Three loose blades of a robotic mower swing under this part at 2,800 rpm. Heights are from the blades' underside. Each blade is 36 × 18 × 0.6 mm and hangs at 64 mm radius on an M4 screw with a shoulder 5 mm across and 1.2 mm long; it pulls outward with 16 N and reaches 90 mm radius. The part bolts up against a 44 mm hub at 7.7 mm, which has a 15.95 mm spigot and three M4 threads on a 33 mm circle; a plate 48 mm across and 1.5 mm thick lies under it, with screw heads 3.1 mm high. A fixed ring, 60.4 mm inside, hangs down to 16 mm from a guard at 24 mm. Wet grass and stones are normal; the yearly number is 30,000.

Stones and wet grass ask for a tough, stiff plastic. PA6-GF30 is moulded in one shot with all seats in place, and it is light on the motor.

The disc is 148 mm across with a 2.8 mm web, a turned-up rim and six low ribs on top. Its underside stays smooth, so grass slides past. The centre is raised by 4 mm to take the plate and its screw heads, which stay 0.6 mm above the blades' underside.

Threads in plastic would wear as blades are changed. Each pivot therefore has a 10.4 mm boss with a 5 mm hole for an M4 insert. The screw's shoulder leaves a 0.6 mm blade 0.6 mm of play. Round each pivot the disc is sunk by 0.4 mm, so a blade that points straight out runs only on a small land. Its long end reaches 25.5 mm from the pivot and the sunk patch only 17 mm to each side, so a blade knocked aside can also rub on the disc beyond it.

A collar rises inside the guard's fixed ring and overlaps it by 4.7 mm, which keeps long grass away from the shaft.

CAD program (CadQuery, mm):

```python
"""Disc. z = 0 is its underside, 1.2 mm above the blades' underside."""

import math
import cadquery as cq

COVE = 1.4
THIN_COVE = 1
BLADE_PIVOT_R = 64
DISC_R = 74
DISC_Z = 1.2
HUB_PCD = 33
HUB_Z = (7.7, 17.7)
BLADE_PAD = (53, 17, 0.4)  # sunk round each pivot: where it starts, half its width, its depth


def tan(degrees):
    return math.tan(math.radians(degrees))


def polar(r, degrees):
    return r * math.cos(math.radians(degrees)), r * math.sin(math.radians(degrees))


def lathed(profile):
    """A profile (r, z) or (r, z, radius) revolved about z."""
    points = [corner[:2] for corner in profile]
    sketch = cq.Sketch().polygon(points + points[:1])
    for corner in profile:
        if len(corner) > 2:
            r, z, radius = corner
            sketch = sketch.reset().vertices(cq.selectors.NearestToPointSelector((r, z, 0))).fillet(radius)
    return cq.Workplane("XZ").placeSketch(sketch.reset()).revolve(360, (0, 0, 0), (0, 1, 0))


pivots = [polar(BLADE_PIVOT_R, a) for a in (0, 120, 240)]
seat = HUB_Z[0] - DISC_Z
disc = lathed([(8.05, seat - 2.5), (25.5, seat - 2.5, COVE), (28.5, 0), (68, 0), (68.6, 0.6), (DISC_R, 0.6, 0.5), (DISC_R - 0.15, 7),
               (DISC_R - 2.4, 7), (DISC_R - 2.6, 2.8, COVE), (29.8, 2.8, COVE), (28, seat - 1, COVE),
               (27.8, 19.5), (26.2, 19.5), (25.9, seat, THIN_COVE), (8.05, seat)])

# pivot bosses and ribs
bosses = cq.Workplane("XY", origin=(0, 0, 1)).pushPoints(pivots).circle(10.4 / 2).extrude(8, taper=1)
rib_start, rib_end = 28, DISC_R - 1.5
ribs = (
    cq.Workplane("XY", origin=(0, 0, 2))
    .polarArray((rib_start + rib_end) / 2, 30, 360, 6)
    .rect(rib_end - rib_start, 1.8)
    .extrude(4, taper=1)
)
disc = disc.union(bosses).union(ribs)

# blade pads, each leaving the foot of its boss standing
start, half, deep = BLADE_PAD
end = DISC_R + 12
outline = cq.Sketch().rect(end - start, 2 * half).vertices().fillet(12).reset()
foot = cq.Solid.makeCone(10.4 / 2, 10.4 / 2 - 3 * tan(1), 3, cq.Vector(BLADE_PIVOT_R, 0, 1), cq.Vector(0, 0, -1))
pad = (
    cq.Workplane("XY", origin=((start + end) / 2, 0, -1))
    .placeSketch(outline)
    .extrude(deep + 1, taper=2)
    .cut(cq.Workplane(obj=foot))
)
for angle in (0, 120, 240):
    disc = disc.cut(pad.rotate((0, 0, 0), (0, 0, 1), angle))

# pivot and hub screw holes
pivot_holes = cq.Workplane("XY", origin=(0, 0, -1)).pushPoints(pivots).circle(5 / 2).extrude(8)
hub_holes = cq.Workplane("XY").polarArray(HUB_PCD / 2, 0, 360, 3).circle(4.5 / 2).extrude(8)
result = disc.cut(pivot_holes).cut(hub_holes)
```
